A sewer crawler's electronics sit in a hull closed by a flat lid, and this part must keep out 2 m of sewage for an hour, at 30 pieces a year. Measured from the middle of the hull's front edge, the top face is 112 mm wide and 211 long; its opening is 68 wide from 21 to 199 mm back, widening to 90 from 43 mm on, with 8.5 mm corners, and a lid rib 89.6 mm wide enters it. M4 screws stand 51 mm either side of the centreline at 5.5, 55.5, 105.5, 155.5 and 205.5 mm, with one more on the centreline at 5.5 and at 205.5, and steel rings of 6.5 mm outside diameter round them hold lid and hull 2.3 mm apart.

The gap is fixed at 2.3 mm, so thickness sets the squeeze. Nitrile sheet of 3 mm is squeezed by 0.7 mm, or 23%; a sheet 0.3 mm under size still has 15%. Nitrile stands up to oily sewage. Thirty a year don't pay for a die, so a laser cuts the frame in one piece.

The outline follows the hull, 112 × 211 mm. The opening is a plain 90 × 188 mm rectangle with 8.5 mm corners, which lets the lid's rib through. It starts 11 mm from the front edge, though the hull's land there is 21 mm wide. That keeps the front as wide as the sides, so the screws don't have to squeeze a broad patch of rubber.

The twelve holes are 6.1 mm, 0.4 under the steel rings, so the rubber grips the rings and they stay put during fitting. At the sides, just under 3 mm of rubber remains between hole and opening, and at the middle screw in front only 2.45 mm, the narrowest spot. This strip seals the hull from the screws.

CAD program (CadQuery, mm):

```python
"""Lid gasket. The hull's front edge lies at y = 65, and y runs to the rear; x = 0 is the centreline and z = 0 the gasket's underside."""

import cadquery as cq

GASKET_T, GASKET_GAP = 3, 2.3  # greased nitrile of 50 Shore A, as cut and as squeezed; a sheet 0.3 under size is still squeezed by 15%
GASKET_STOP = (4.3, 6.5, GASKET_GAP)  # steel rings in the gaskets, on which the screws pull up
GASKET_HOLE = GASKET_STOP[1] - 0.4  # the rubber stretches round them
SIDES = (1, -1)  # left, right
BODY_REAR = 276
HULL_HALF = 56
HULL_FRONT = 65
BAY = (45, 108, 264)
POCKET_R = 8.5
LID_SCREW_X, LID_SCREW_Y, LID_LAND = 51, [70.5 + k * 50 for k in range(5)], 11  # the gasket's land is as wide in front as along the sides
LID_SCREWS = [(s * LID_SCREW_X, y) for s in SIDES for y in LID_SCREW_Y] + [(0, LID_SCREW_Y[k]) for k in (0, -1)]  # one in the middle of each end


def pocket(half, front, rear):
    return (
        cq.Workplane("XY", origin=(0, front, 0))
        .box(2 * half, rear - front, GASKET_T, centered=(True, False, False))
        .edges("|Z")
        .fillet(POCKET_R)
    )


screw_holes = cq.Workplane("XY").pushPoints(LID_SCREWS).circle(GASKET_HOLE / 2).extrude(GASKET_T)

gasket = (
    cq.Workplane("XY", origin=(0, HULL_FRONT, 0))
    .box(2 * HULL_HALF, BODY_REAR - HULL_FRONT, GASKET_T, centered=(True, False, False))
    .cut(pocket(BAY[0], HULL_FRONT + LID_LAND, BAY[2]))
    .cut(screw_holes)
)

result = gasket
```
